Three dosing lines enter a glass fermenter through a single PG13.5 port, and this plug closes the port round them and is tightened by hand. Down from the lid's top face, the port has its thread (20.4 mm, pitch 1.41 mm) to 9.3 mm and a seat at 11.5 mm with a 12 × 2.5 mm O-ring, and then a 12.4 mm hole to the lid's underside at 14 mm; the lines are 3 mm steel tubes, welded in, that rise straight to 44 mm above the lid. Close by stand an electrode's 17 mm nut, 22.8 mm away and 30 mm high, a sensor head 37 mm high, 8 mm across and 14.9 mm away, which lifts out of a well 23 mm high, and a bearing housing 44 mm high that begins 12 mm from the port's axis; the plug meets culture and steam at 121 °C, and 200 are made a year.

The port is made for 12 mm electrodes, so the plug copies their lower end: a 12 mm shank that fills the hole down to the lid's underside, and an 18 mm shoulder above it. With the shoulder 9.5 mm below the lid's face, the 2.5 mm O-ring has 2 mm of height, a squeeze of a fifth.

Three 3.1 mm holes on a 3 mm radius take the tubes, with 2.1 mm of metal between them and 1.45 mm outside.

Fingers can't turn a low head here, so the grip rises 40 mm, 10 mm above the electrode's nut and 3 mm above the sensor. Those 3 mm are no hold for a finger, and the housing rises 4 mm past the grip, so the sensor is drawn before the plug is turned; its well then leaves 17 mm of grip free on that side. The grip is 17 mm across, which leaves 2.4 mm to the sensor and 3.5 mm to the housing, and is knurled near its top. An 11 mm cup runs down inside it. The tube holes are then only 16 mm deep, five diameters, where a solid grip would need 54 mm.

All of it is turned from 316L bar, because it meets the culture.

CAD program (CadQuery, mm):

```python
"""Feed plug."""

import cadquery as cq

EDGE = 0.5
LID_T = 8
LID_BOSS_H = 6
LID_UNDER = -LID_T - LID_BOSS_H
PG = 20.4
PG_CORE = 19
PG_NOSE = 9.5
PROBE_D = 12
PROBE_GRIP_D = 17
FEED_D = 3
FEED_R = 3
FEED_THREAD, FEED_NECK, FEED_GRIP_H, FEED_CUP = 5.8, 2, 40, 11  # the grip stands above the electrode's nut and the sensor

plug = (
    cq.Workplane("XZ")
    .polyline(
        [
            (0, LID_UNDER),
            (PROBE_D / 2, LID_UNDER),
            (PROBE_D / 2, -PG_NOSE),
            ((PG_CORE - 1) / 2, -PG_NOSE),
            ((PG_CORE - 1) / 2, -FEED_THREAD),
            (PG / 2, 1 - FEED_THREAD),
            (PG / 2, FEED_NECK),
            (PROBE_GRIP_D / 2, FEED_NECK),
            (PROBE_GRIP_D / 2, FEED_GRIP_H),
            (0, FEED_GRIP_H),
        ]
    )
    .close()
    .revolve(360, (0, 0), (0, 1))
    .faces("<Z or >Z")
    .chamfer(EDGE)
)

plug = (
    plug.copyWorkplane(cq.Workplane("XY", origin=(0, 0, FEED_GRIP_H)))
    .hole(FEED_CUP, FEED_GRIP_H - FEED_NECK)
    .copyWorkplane(cq.Workplane("XY", origin=(0, 0, FEED_NECK)))
    .polarArray(FEED_R, 0, 360, 3)
    .hole(FEED_D + 0.1, FEED_NECK - LID_UNDER)
)

result = plug
```
